- What it does: ties the front ends of two steel rails at the foot of a welded frame, and holds up the front of a plastic cover.
- The rails are tubes 20 mm high, lying parallel on a flat plate, with 370 mm between their inner faces.
- The cover stands on two spacers with M4 studs, 8 mm long, 150 mm left and right of the middle. They stand level with the rails' tops.
- Only the top is within reach once the frame is in place.
- Fore and aft there are 31 mm of room, between a row of screw heads and a computer.
- Load: the cover weighs about 0.35 kg. The food's weight doesn't pass through here, but the rails must stay parallel while the frame is welded and handled.
- One per robot, 150 a year.

The rails' height settles the section. A square tube of 20 x 20 x 2 mm lies flush with them top and bottom, leaves 11 mm of the room fore and aft, and welds to their inner faces. It is S235 like any easily welded frame tube, sawn square to 370 mm. At this load a smaller section would carry the cover, but its top would not be level with the rails without packing.

A 2 mm wall gives an M4 stud fewer than three turns, and nobody can hold a nut inside the tube. So the top wall has two 6 mm holes for blind rivet nuts, 150 mm either side of the middle. Each is countersunk to 7 mm, so that the nut's head lies flush and the spacer stands level with the tube's top. The spacer is a hexagon 7 mm across flats, so it stands on the nut's head, and at most its corners reach the tube; for a cover of 0.35 kg that is enough. The nuts are 8.5 mm long and fit well inside.

The model, in CadQuery:

```python
"""Foot beam."""

import cadquery as cq

SIDES = (1, -1)  # left, right
RIVET_HOLE = 6
RIVET_HEAD = 7
TUBE_T, TUBE_R, TUBE_H = 2, 3, 20
UPRIGHT_X = 205
RAIL_W = 40
RAIL_Y = (-207, 140)
RAIL_X = UPRIGHT_X + TUBE_H - RAIL_W
FOOT_BEAM_Y = RAIL_Y[0] + TUBE_H / 2


def pairs(*spots):
    """Each spot, and its twin on the other side."""
    return [(side * spot[0], *spot[1:]) for side in SIDES for spot in spots]


HOOD_FRONT = pairs((150, FOOT_BEAM_Y))


def tube(width, height, length):
    outer = cq.Workplane("XY").box(length, width, height).edges("|X").fillet(TUBE_R)
    inner = (
        cq.Workplane("XY")
        .box(length, width - 2 * TUBE_T, height - 2 * TUBE_T)
        .edges("|X")
        .fillet(TUBE_R - TUBE_T)
    )
    return outer.cut(inner)


beam = (
    tube(TUBE_H, TUBE_H, 2 * RAIL_X)
    .copyWorkplane(cq.Workplane("XY", origin=(0, 0, TUBE_H / 2)))
    .pushPoints([(x, 0) for x, _ in HOOD_FRONT])
    .cskHole(RIVET_HOLE, RIVET_HEAD, 90, depth=TUBE_T + 1)
)

result = beam
```
